The nose of our maze robot rides on a small steel ball. The ball's brass sleeve comes up through the 3 mm acrylic floor plate, with a collar underneath, and ends in an M10 × 1 male thread standing 4 mm above the plate. Inside it a loose plastic seat, 6.1 mm in diameter, backs the ball; its flat top must be held 6.5 mm above the plate.

You are to design the part above the plate that holds sleeve and seat in place. It has to come off by hand, because the ball picks up dust and needs cleaning. Acrylic cracks easily, so spread the pressure. If a hand lands on the front of the robot, the seat pushes up with 100 N. A circuit board hangs 15 mm above the plate, and its soldered legs reach 1 mm lower, right over the ball. Quantity: 300 a year.

One part can do both jobs if it is a screwed cap: it backs the seat and clamps the plate against the sleeve's collar. Nothing is then pressed into the acrylic.

I turn it from acetal rod, which threads cleanly and is softer than the plate it bears on. The foot is a ring 14 mm outside and 10 mm inside. The M10 × 1 thread runs 5 mm deep, 1 mm past the end of the sleeve, so the cup seats on the plate and not on the brass.

The inner roof lies 6.5 mm above the plate and is 1.2 mm thick. Taken as a clamped disc of 9 mm span, it sees about 26 MPa under 100 N, against some 65 for acetal.

Outside, the body tapers from 14 to 12 mm and stands 7.7 mm high, which gives fingers something to turn. The top is flat. The foot is faced, drilled short of the roof, bored flat and tapped in a second chucking.

To pass over the seat the cup must rise 6.5 mm, well beyond its 4 mm of thread. A 9 mm cup, with a rim round a recess in its top, would have only 5 mm under the board's legs, 1.5 mm short. The flat top leaves 6.3 mm, still 0.2 mm short, so I'm asking the board's designer to clip the legs above the cup to 0.5 mm. That leaves 6.8 mm.

The part in CadQuery (millimetres):

```python
"""Caster cup. z is the height above the floor; the top of the plate (the lower deck) is at z = 6.5. The cup carries the ball through its seat, and clamps the plate against the sleeve's collar. Unscrewed and lifted off, it lets seat and ball out to be cleaned; for that its top is low and flat, and the board's legs above it are to be clipped to 0.5 mm."""

import cadquery as cq

DECK_T = 3
LOWER_Z = 3.5
LOWER_TOP = LOWER_Z + DECK_T
CUP_D, CUP_NECK_D = 14, 12
CUP_SHOULDER_Z, CUP_NECK_Z, CUP_TOP_Z = 10.5, 13, 14.2
CASTER_THREAD = 10
CASTER_PITCH = 1
CUP_THREAD_Z = 11.5
CUP_ROOF_Z = 13
CUP_OUTSIDE = [(CUP_NECK_D / 2, CUP_TOP_Z), (CUP_NECK_D / 2, CUP_NECK_Z), (CUP_D / 2, CUP_SHOULDER_Z), (CUP_D / 2, LOWER_TOP)]

core_r = (CASTER_THREAD - CASTER_PITCH) / 2
cup = (
    cq.Workplane("XZ")
    .polyline([
        *CUP_OUTSIDE,
        (CASTER_THREAD / 2, LOWER_TOP),
        (CASTER_THREAD / 2, CUP_THREAD_Z),
        (core_r, CUP_THREAD_Z),
        (core_r, CUP_ROOF_Z),
        (0, CUP_ROOF_Z),
        (0, CUP_TOP_Z),
    ])
    .close()
    .revolve(360, (0, 0, 0), (0, 1, 0))
)

result = cup
```
